- One of these goes into each rig, so two a year.
- It feeds a single gas jet with nitrogen at 10 bar, 7 g/s while the jet fires.
- Datum: the bottom of a tee's socket, which opens along +x.
- The other end goes into an elbow that opens downward; its socket bottom is at x = 33 mm, z = 49 mm, in the same upright plane.
- Both are compression fittings for 6 mm tube, with 12 mm inside. Each nut needs 20 mm of straight tube from the end to slide clear.
- The elbow can turn about its own stud before it is locked, but not shift.
- It rides on a body that is balanced by hand, so it must not move or sag.

The sockets stand at right angles, and their axes meet 33 mm from the tee's end and 49 mm below the elbow's. One 90° bend does it.

The short leg sets the radius. A 15 mm bend would leave 18 mm straight, too little for the nut; 12 mm leaves 21 mm there and 37 mm on the upright leg. That is twice the tube's diameter, which a 1 mm wall in stainless 304 takes on a bender with a close-fitting former.

The bore is 4 mm. At 7 g/s the gas runs at about 44 m/s, and over 77 mm of tube it loses roughly 0.05 bar, which the jet won't notice. At 10 bar the wall is hardly stressed; its stiffness keeps the tube, and so the balance, in place.

The part in FreeCAD (millimetres):

```python
"""Short feed."""

import FreeCAD as App
import Part
from FreeCAD import Vector

DECK_T = 10
DECK_GAP = 300
TOP = DECK_GAP + DECK_T
TUBE_D, TUBE_WALL, BEND_R = 6, 1, 12  # 20 mm or more stay straight at each fitting, so that its nut comes off
SOCKET = 12  # from a fitting's centre to the tube's end
PAIR = 52  # two fittings on one nipple
GAS_Z, RING_R = TOP + 18, 217
THRUSTER_R = 362
MOUNT_H = 62
SIDE_Z = 31
THRUSTER_AF = 42
PORT_Z = 17
ELBOW_L = MOUNT_H + PORT_Z - SIDE_Z - THRUSTER_AF / 2
FEED_Z = TOP + MOUNT_H + PORT_Z
DROP_R = THRUSTER_R - THRUSTER_AF / 2 - ELBOW_L
X = Vector(1, 0, 0)
Y = Vector(0, 1, 0)
Z = Vector(0, 0, 1)
SUPPLY_Y_AT = RING_R + PAIR

# From one fitting's centre to the next, shortened to the sockets
route = [
    Vector(SUPPLY_Y_AT + SOCKET, 0, GAS_Z),
    Vector(DROP_R, 0, GAS_Z),
    Vector(DROP_R, 0, FEED_Z - SOCKET),
]
points = [p - route[0] for p in route]


def rod(radius):
    """A solid round bar along the tube's path."""
    start, corner, end = points
    bend_start = corner - X * BEND_R
    bend_end = corner + Z * BEND_R
    inlet = Part.makeCylinder(radius, (bend_start - start).Length, start, X)
    section = Part.Face(Part.Wire(Part.makeCircle(radius, bend_start, X)))
    bend = section.revolve(bend_start + Z * BEND_R, Y * -1, 90)
    outlet = Part.makeCylinder(radius, (end - bend_end).Length, bend_end, Z)
    return inlet.multiFuse([bend, outlet]).removeSplitter()


result = rod(TUBE_D / 2).cut(rod(TUBE_D / 2 - TUBE_WALL))
Part.show(result)
```
